This section of a servo actuator holds the motor, four lower bearings and the circuit board. (x, y) from the output axis, z from the mounting face. 1,200 a year.

- Outline 48 x 21 mm, x from -10.5. Joint faces at z -11.7 and -33.3.
- Covers: M2 screws at x -8.3 and 35.3, y ±8.3; oval recesses of radius 9.35, 1.9 deep, about (0, 0) and (27, 0), inside 0.9 mm cord gaskets.
- Bearings (outside x width, top face): 13 x 5, (0, 0), -21; 6.5 x 6, (11, 0), -21; 8 x 2.5, (19.03, 2.46), -10; 5 x 2.5, (22.67, -3.93), -10. Up to 460 N.
- Output gear: 16.9 mm across, z -18 to -10. Its pinion: 6.7 mm across, at (11, 0), z -18.3 to -9.6.
- Output shaft: a 5.8 mm tail runs down to z -28.3, and its 4 mm sensor magnet to -30.
- Side label: 10.2 x 18 mm, 0.2 thick, on the -y side about x 29.6, z -22.1.
- Motor: 17 x 18 mm at (27, 0), top -13.5, pilot 5, M1.6 screws at radius 5.5, 105° and 305°; sheds 8 W.
- 2 mm dowels at (17.3, -6.3) and (32, 3.7), in line with the seats.
- Board top at -32; M1.6 screws at (-6.1, 0), (16.5, ±6.1).

The section needs close seats and must carry heat from the motor, so it is milled from 6061-T6 billet and anodised. The bearing seats, the dowel holes and the corners of the joint faces are masked. A coat 0.01 mm thick would close a seat by about 0.01 mm, more than the ball bearings' press of 0.008 mm, and the bare corners bond the section to its covers electrically. All four bearing seats and both dowel holes open upward. One set-up cuts them together, which keeps them in line.

A deck 3.5 mm thick separates gears and motor. The two small seats, with their reliefs, leave 0.7 mm of it above the motor. The gear's well has a radius of 8.6 mm, 0.16 mm clear of the teeth.

The motor's bore is 17.1 mm, a close fit for heat, and leaves 1.95 mm of wall, or 1.75 mm under a label's recess. Cooling grooves 1 mm deep run along the sides and the output end. Beside the well they leave 0.9 mm.

Oval spigots of radius 9.32 rise 1.7 mm from both joint faces. They centre the lower cover with 0.03 mm of play a side and back the gaskets from inside. Three posts blended into the wall take the board's screws.

The model, in build123d:

```python
"""Middle case."""

from math import acos, atan2, copysign, cos, degrees, dist, radians, sin, sqrt, tan
from typing import NamedTuple
from build123d import *

def polar(radius, angle, centre=(0, 0)):
    return centre[0] + radius * cos(radians(angle)), centre[1] + radius * sin(radians(angle))


def bearing_of(a, b):
    """Direction from a to b, in degrees."""
    return degrees(atan2(b[1] - a[1], b[0] - a[0]))


def meeting(a, from_a, b, from_b, side):
    """The point at given distances from a and b, left (1) or right (-1) of the line between them."""
    base = dist(a, b)
    return polar(from_a, bearing_of(a, b) + side * degrees(acos((from_a**2 + base**2 - from_b**2) / (2 * from_a * base))), a)


LENGTH, WIDTH, CORNER_R = 48, 21, 2.3
HALF = WIDTH / 2
MOTOR_X = LENGTH - WIDTH
MID_X = MOTOR_X / 2
UPPER_Z = -11
BOTTOM_Z = -34
GAP = 0.7  # gasket gap, set by the four corner pads of each cover
MIDDLE_TOP_Z, MIDDLE_END_Z = UPPER_Z - GAP, BOTTOM_Z + GAP
REBATE_R, SPIGOT_PLAY, SPIGOT_H, REBATE_H = 9.35, 0.03, 1.7, 1.2  # oval spigots centre the lower cover; the dowels locate the upper one
ROOM_R = 8.6
DECK_Z, SKIRT_Z = MIDDLE_TOP_Z + SPIGOT_H, MIDDLE_END_Z - SPIGOT_H
SCREW_Y = 8.3
CORNERS = [(x, y) for x in (-SCREW_Y, MOTOR_X + SCREW_Y) for y in (-SCREW_Y, SCREW_Y)]
CASE_THREAD, CASE_DRILL = 5, 6.5  # depths of the M2 holes
EDGE_BREAK = 0.2
GROOVE_W, GROOVE_DEPTH, GROOVE_CUTTER = 2, 1, 20
GROOVE_RUNOUT = sqrt(GROOVE_DEPTH * (GROOVE_CUTTER - GROOVE_DEPTH))
GROOVE_OFFSET = HALF - GROOVE_DEPTH + GROOVE_CUTTER / 2
RIB_PITCH, RIB_COUNT, RIB_FIRST_Z, RIB_FROM, RIB_TO, END_GROOVE_L = 3.5, 5, -15.7, -7.5, 23, 15
RIB_ZS = [RIB_FIRST_Z - i * RIB_PITCH for i in range(RIB_COUNT)]
MIDDLE_GROOVES = {side: [(RIB_FROM, RIB_TO, z) for z in RIB_ZS] for side in (-1, 1)}
FILM = 0.2
LABEL_R = 1.2
SIDE_LABEL, SIDE_LABEL_X, SIDE_LABEL_Z = (10.4, 18.2), 29.6, -22.1
HALL_Z = -2
LOFT_Z = -1
PIER_Z = UPPER_Z + REBATE_H
WELL_Z, WELL_END, WELL_LOBE_R = -21, 14, 3.6
BAY_Z = -28


class Dowel(NamedTuple):
    at: tuple
    length: float
    foot_z: float
    mouth_z: float  # where its hole in the upper case opens

    @property
    def hole_end_z(self):
        return self.foot_z + self.length + DOWEL_ROOM


DOWELS = LONG_DOWEL, SHORT_DOWEL = Dowel((17.3, -6.3), 20, -16.4, HALL_Z), Dowel((32, 3.7), 10, -13.4, PIER_Z)
DOWEL_D = 2
DOWEL_ROOM = 0.4


class Gear(NamedTuple):
    module: float
    teeth: int
    shift: float
    backlash: float
    pressure: float = 20

    @property
    def tip(self):
        return self.module * (self.teeth + 2 + 2 * self.shift)

    @property
    def root(self):
        return self.module * (self.teeth - 2.5 + 2 * self.shift)


def stage(module, pinion, wheel, shift, backlash):
    return Gear(module, pinion, shift, 0), Gear(module, wheel, -shift, backlash)


def centres(pinion, wheel):
    return pinion.module * (pinion.teeth + wheel.teeth) / 2


MOTOR_PINION, WHEEL_1 = stage(0.3, 10, 29, 0.4, 0.04)
PINION_1, WHEEL_2 = stage(0.3, 10, 39, 0.45, 0.04)  # module 0.3 is the finest hob
PINION_2, WHEEL_3 = stage(0.3, 10, 46, 0.45, 0.02)
PINION_3, OUTPUT_GEAR = stage(0.4, 14, 41, 0.4, 0.02)
OUTPUT_AT, MOTOR_AT = (0, 0), (MOTOR_X, 0)
SECOND_ANGLE = 17
THIRD_AT = (centres(PINION_3, OUTPUT_GEAR), 0)
SECOND_AT = polar(centres(PINION_2, WHEEL_3), SECOND_ANGLE, THIRD_AT)
FIRST_AT = meeting(SECOND_AT, centres(PINION_1, WHEEL_2), MOTOR_AT, centres(MOTOR_PINION, WHEEL_1), -1)


class Bearing(NamedTuple):
    code: str
    bore: float
    outside: float
    width: float
    relief: float = 0  # the seat's shoulder bears on the outer ring only
    press: float = 0.008  # the middle of M7 in the case
    closed_end: float = 0
    slip: float = 0.004  # g5 on the shaft, so that the cover lifts off

    @property
    def seat(self):
        return self.outside - self.press

    @property
    def journal(self):
        return self.bore - self.slip


FIRST_BEARING = Bearing("MR52ZZ", 2, 5, 2.5, 4)  # static rating 55 N, against a worst load of 45 N; so too below
SECOND_BEARING = Bearing("MR82X", 2.5, 8, 2.5, 6.8)  # 180 N against 175
THIRD_BEARING = Bearing("BK0306", 3, 6.5, 6, press=0.02, closed_end=0.8, slip=0)  # a needle cup, R7 in aluminium: 840 N against 460, which no ball bearing of this size bears
LOWER_BEARING = Bearing("686ZZ", 6, 13, 5, 11)  # 440 N against 400
LEAD_IN = 0.3
RELIEF_DEPTH = 0.3


class Cluster(NamedTuple):
    """A pinion shaft with its wheel, which sits on a length of shortened pinion teeth: a ground register centres it, a spline drives it."""
    pinion: Gear
    wheel: Gear
    bearing: Bearing
    at: tuple
    bearings_z: tuple  # the faces of its two bearings that look toward the gears
    mouth_z: float  # where the upper seat opens
    teeth_z: tuple
    wheel_z: tuple
    register: tuple  # the wheel's ground bore, and the length of ground tips in it
    spline: tuple  # the tips of the wheel's inner teeth, and of the pinion's that drive them
    collar_d: float
    blend: float = 0  # a cone from journal to collar, where the shaft's ends locate it


FIRST = Cluster(PINION_1, WHEEL_1, FIRST_BEARING, FIRST_AT, (DECK_Z, 1), HALL_Z, (-7, -1), (-9.5, -7), (3, 1.1), (2.6, 2.9), 2.45)
SECOND = Cluster(PINION_2, WHEEL_2, SECOND_BEARING, SECOND_AT, (DECK_Z, LOFT_Z), LOFT_Z, (-9.7, -4.3), (-4.3, -1.3), (3, 1.4), (2.6, 2.9), 2.9)
THIRD = Cluster(PINION_3, WHEEL_3, THIRD_BEARING, THIRD_AT, (WELL_Z, LOFT_Z), HALL_Z, (-18.3, -9.6), (-9.6, -4.6), (5.5, 3.1), (5, 5.4), 4.3, 1)
CLUSTERS = (FIRST, SECOND, THIRD)
TAIL_HOLE = 7
MOTOR_D = 17
MOTOR_Z = -13.5
MOTOR_PLAY = 0.1
PILOT_D = 5
MOTOR_SCREW_R = 5.5
MOTOR_SCREW_HOLE = 1.7
MOTOR_SCREWS = [polar(MOTOR_SCREW_R, a) for a in (105, 305)]  # uneven, so that the motor goes in one way only
BOARD_TOP_Z = -32
BOARD_SCREWS = [(-6.1, 0), (16.5, -6.1), (16.5, 6.1)]
POST_R, POST_FILLET, POST_THREAD, POST_DRILL = 1.8, 1.7, 3.8, 5
TAP_DRILL = {1.6: 1.25, 2: 1.6, 3: 2.5}


def level(z):
    return Plane.XY.offset(z)


def outline(inset=0):
    with BuildSketch() as s:
        with Locations((MID_X, 0)):
            RectangleRounded(LENGTH - 2 * inset, WIDTH - 2 * inset, CORNER_R - inset)
    return s.sketch


def oval(radius):
    """Round about the output and the motor axes, straight between them."""
    with BuildSketch() as s:
        with Locations((MID_X, 0)):
            SlotCenterToCenter(MOTOR_X, 2 * radius)
    return s.sketch


def well_outline():
    """The room in the middle case for the output gear and its pinion; it ends short of the long dowel and the second bearing."""
    with BuildSketch() as s:
        Circle(ROOM_R)
        with Locations((WELL_END, 0)):
            RectangleRounded(WELL_END + WELL_LOBE_R, 2 * ROOM_R, WELL_LOBE_R, align=(Align.MAX, Align.CENTER))
        with Locations(THIRD_AT):
            Circle(WELL_LOBE_R)
    return s.sketch


def bay_outline():
    """The room over the board, less the three posts that carry it, which blend into the wall."""
    inner, reach = ROOM_R - POST_FILLET, POST_R + POST_FILLET
    with BuildSketch() as s:
        add(oval(ROOM_R))
        for x, y in BOARD_SCREWS:
            if x < 0:
                blends = [meeting(OUTPUT_AT, inner, (x, y), reach, side) for side in (-1, 1)]
                beyond = [(2 * u, 2 * v) for u, v in blends]
            else:
                blends = [(x + side * sqrt(reach**2 - (inner - abs(y)) ** 2), copysign(inner, y)) for side in (-1, 1)]
                beyond = [(u, 2 * v) for u, v in blends]
            with BuildSketch(mode=Mode.PRIVATE) as post:
                with BuildLine():
                    Polyline((x, y), blends[0], *beyond, blends[1], close=True)
                make_face()
                with Locations(*blends):
                    Circle(POST_FILLET, mode=Mode.SUBTRACT)
                with Locations((x, y)):
                    Circle(POST_R)
            add(post.sketch, mode=Mode.SUBTRACT)
    return s.sketch


def bore(points, d, z0, z1):
    """A plain hole between two heights, at each point."""
    return [Solid.make_cylinder(d / 2, abs(z1 - z0), Plane((x, y, min(z0, z1)))) for x, y in points]


def lead_in(point, d, z, way, size=LEAD_IN, angle=90):
    """The chamfer at the mouth of a hole that runs from z the given way (1 up, -1 down)."""
    return [Solid.make_cone(d / 2 + size, d / 2, size / tan(radians(angle / 2)), Plane((*point, z), z_dir=(0, 0, way)))]


def seat(point, bearing, mouth, z, way):
    """A seat for a bearing whose near face lies at z, with its lead-in, its shoulder and a relief for the inner ring."""
    floor = z + way * bearing.width
    relief = bore([point], bearing.relief, floor, floor + way * RELIEF_DEPTH) if bearing.relief else []
    return bore([point], bearing.seat, mouth, floor) + relief + lead_in(point, bearing.seat, mouth, way)


def tapped(points, d, z, way, thread, drill):
    """Blind tapped holes, the thread at its major diameter."""
    return bore(points, d, z, z + way * thread) + bore(points, TAP_DRILL[d], z + way * thread, z + way * drill)


def grooves(sides):
    with BuildPart() as p:
        for side, rows in sides.items():
            for x0, x1, z in rows:
                with BuildSketch(level(z)), Locations(((x0 + x1) / 2, side * GROOVE_OFFSET)):
                    SlotCenterToCenter(x1 - x0 - 2 * GROOVE_RUNOUT, GROOVE_CUTTER)
                extrude(amount=GROOVE_W)
    return p.part


def slab(sketch, z0, z1, mode=Mode.ADD):
    """Extrudes a sketch between two heights in the part that is being built."""
    return extrude(level(z0) * sketch, amount=z1 - z0, dir=(0, 0, 1), mode=mode)


def motor_lead_in():
    """The chamfer where the motor's bore leaves the bay; on the far side the bay's wall leads the motor."""
    with BuildPart() as p:
        add(lead_in(MOTOR_AT, MOTOR_D + MOTOR_PLAY, BAY_Z, 1))
        slab(oval(ROOM_R), BAY_Z, MOTOR_Z, Mode.INTERSECT)
    return p.part


motor_screws = [(MOTOR_X + x, y) for x, y in MOTOR_SCREWS]
with BuildPart() as p:
    slab(oval(REBATE_R - SPIGOT_PLAY), SKIRT_Z, DECK_Z)
    chamfer(p.edges().group_by(Axis.Z)[0] + p.edges().group_by(Axis.Z)[-1], LEAD_IN)
    slab(outline(), MIDDLE_END_Z, MIDDLE_TOP_Z)
    add(grooves(MIDDLE_GROOVES), mode=Mode.SUBTRACT)
    for z in RIB_ZS:
        with BuildSketch(level(z)), Locations((-GROOVE_OFFSET, 0)):
            SlotCenterToCenter(END_GROOVE_L - 2 * GROOVE_RUNOUT, GROOVE_CUTTER, rotation=90)
        extrude(amount=GROOVE_W, mode=Mode.SUBTRACT)
    with BuildSketch(Plane.XZ.offset(HALF)), Locations((SIDE_LABEL_X, SIDE_LABEL_Z)):
        RectangleRounded(*SIDE_LABEL, LABEL_R)
    extrude(amount=-FILM, mode=Mode.SUBTRACT)
    add(tapped(CORNERS, 2, MIDDLE_TOP_Z, -1, CASE_THREAD, CASE_DRILL), mode=Mode.SUBTRACT)
    add(tapped(CORNERS, 2, MIDDLE_END_Z, 1, CASE_THREAD, CASE_DRILL), mode=Mode.SUBTRACT)

    # From above: the well of the output gear, the four lower bearing seats and the dowels' holes
    slab(well_outline(), WELL_Z, DECK_Z, Mode.SUBTRACT)
    for c in CLUSTERS:
        add(seat(c.at, c.bearing, c.bearings_z[0], c.bearings_z[0], -1), mode=Mode.SUBTRACT)
    add(seat(OUTPUT_AT, LOWER_BEARING, WELL_Z, WELL_Z, -1), mode=Mode.SUBTRACT)
    add(bore([OUTPUT_AT], TAIL_HOLE, BAY_Z, WELL_Z), mode=Mode.SUBTRACT)
    for pin in DOWELS:
        add(bore([pin.at], DOWEL_D, min(pin.foot_z, MOTOR_Z), DECK_Z) + lead_in(pin.at, DOWEL_D, DECK_Z, -1, EDGE_BREAK), mode=Mode.SUBTRACT)
    add(bore([MOTOR_AT], PILOT_D, MOTOR_Z, DECK_Z) + bore(motor_screws, MOTOR_SCREW_HOLE, MOTOR_Z, DECK_Z), mode=Mode.SUBTRACT)

    # From below: the board's bay and the motor's bore
    slab(oval(ROOM_R), SKIRT_Z, BOARD_TOP_Z, Mode.SUBTRACT)
    slab(bay_outline(), BOARD_TOP_Z, BAY_Z, Mode.SUBTRACT)
    add(bore([MOTOR_AT], MOTOR_D + MOTOR_PLAY, BAY_Z, MOTOR_Z) + lead_in(MOTOR_AT, PILOT_D, MOTOR_Z, 1), mode=Mode.SUBTRACT)
    add(motor_lead_in(), mode=Mode.SUBTRACT)
    add(tapped(BOARD_SCREWS, 1.6, BOARD_TOP_Z, 1, POST_THREAD, POST_DRILL), mode=Mode.SUBTRACT)

result = p.part
```
